This is the top end of an outboard's hollow steering shaft, where it enters the sealed head. Heights are from the underside of the head's base plate, upward.

- Below: a stainless tube, 20 outside with a 3 mm wall, ends at −14. The spindle continues it. A hole in one side of the tube, near its foot, takes the set screw that fixes the propeller pod's heading; the keyway must face the same way.
- Lip seal for a 20 shaft, from −2 to 2, fitted from above.
- Ball bearing 17 × 30 × 7, from 3 to 10.
- Gear with a bore of 17, from 10 to 40. It stands on the bearing's inner ring. Its keyway is 5 wide and 1.3 deep, for a low key 5 × 3 × 14 centred at 30.

Peak steering torque is 9 N m, and the bearing sees up to 400 N sideways: 85 from the propeller's thrust and, at that torque, 313 from the gear's teeth on their pitch circle of 64. The lower unit, 2.6 kg, hangs from this part, and grounding pushes it up. Three motor wires of 2.7 pass through and twist 200° each way. Salt water reaches the seal. 100 a year.

Salt water and welding to a stainless tube settle the material: 316. The part is turned, the keyway is milled, and the seal and bearing diameters are ground.

A spigot 24 long centres it in the tube, which is reamed to 15 for it. A 1.5 chamfer takes the weld, dressed flush afterwards so the shaft stays 20 all the way. A jig lines the keyway up with the hole in the tube for welding.

The seal runs on the 20 diameter. Above it a 15° cone leads down to 19, to spread the lip of a seal coming from above. Groove, keyway and the shoulder's edge could still cut it, so it slides down a tapered fitting sleeve that covers all three. The 19 shoulder at height 3 bears against the bearing when the leg is pushed up. Bearing and gear share one sliding seat of 17. A circlip in a groove at 40 rests on the gear, so the lower unit hangs through gear and bearing.

The 11 bore leaves the three wires room to twist. A sharp lower mouth, at −38, would chafe them where they come up from the wider tube. So it has a 1 mm chamfer, like the upper mouth's, with the edges smoothed; that leaves a flat 0.6 wide on the spigot's end. The keyway is 1.9 deep, which still leaves 1.1 of wall beneath it.

The model, in CadQuery:

```python
"""Steering spindle."""

import math
import cadquery as cq

SHAFT_D = 20
SHAFT_SEAT = 17
SPINDLE_FOOT, SPINDLE_LAP, SPINDLE_SEAT, SPINDLE_BORE, WELD_CHAMFER = -14, 24, 15, 11, 1.5
BEARING_TOP = 10
TOP_BEARING = (17, 30, 7)
SHOULDER_D = 19
LEAD_IN = 15
SEAT_PLAY = 0.01
GEAR_TOP = 40
SHAFT_TOP = 43.5
GEAR_KEY = (5, 3, 14)
GEAR_KEY_Z = 30
KEY_SUNK = 1.9
CIRCLIP, CIRCLIP_GROOVE = (16.2, 20.8, 1), 1.1  # DIN 471 for a shaft of 17: bore, outside, thickness


def tan(a): return math.tan(math.radians(a))


def turned(points):
    """The solid that an outline (radius, z) sweeps about z."""
    return cq.Workplane("XZ").polyline(points).close().revolve(360, (0, 0), (0, 1))


def spindle_top():
    """One sliding seat for gear and bearing, and the seal's track."""
    r, seat, shoulder = SHAFT_D / 2, SHAFT_SEAT / 2 - SEAT_PLAY, BEARING_TOP - TOP_BEARING[2]
    return [(seat - 0.5, SHAFT_TOP), (seat, SHAFT_TOP - 0.5), (seat, shoulder), (SHOULDER_D / 2, shoulder), (r, shoulder - (r - SHOULDER_D / 2) / tan(LEAD_IN))]


def spindle_spigot():
    """It centres in the tube; the weld fills the chamfer and is dressed flush."""
    r, end = SPINDLE_SEAT / 2 - 0.015, SPINDLE_FOOT - SPINDLE_LAP
    return [(r - 0.4, end), (r, end + 0.4), (r, SPINDLE_FOOT), (SHAFT_D / 2 - WELD_CHAMFER, SPINDLE_FOOT), (SHAFT_D / 2, SPINDLE_FOOT + WELD_CHAMFER)]


def ring(bore, outside, wide, z=0):
    return cq.Workplane("XY", origin=(0, 0, z)).circle(outside / 2).circle(bore / 2).extrude(wide)


blank = turned([(SPINDLE_BORE / 2, SHAFT_TOP - 1), (SPINDLE_BORE / 2 + 1, SHAFT_TOP), *spindle_top(), *spindle_spigot()[::-1],
                (SPINDLE_BORE / 2 + 1, SPINDLE_FOOT - SPINDLE_LAP), (SPINDLE_BORE / 2, SPINDLE_FOOT - SPINDLE_LAP + 1)])  # both mouths are chamfered and smoothed, for the motor wires
groove = ring(CIRCLIP[0], SHAFT_D, CIRCLIP_GROOVE, GEAR_TOP)
keyway = (
    cq.Workplane("YZ", origin=(SHAFT_SEAT / 2 - KEY_SUNK, 0, GEAR_KEY_Z))
    .slot2D(GEAR_KEY[2] + 0.2, GEAR_KEY[0], 90)
    .extrude(GEAR_KEY[1])
)
spindle = blank.cut(groove).cut(keyway)

result = spindle
```
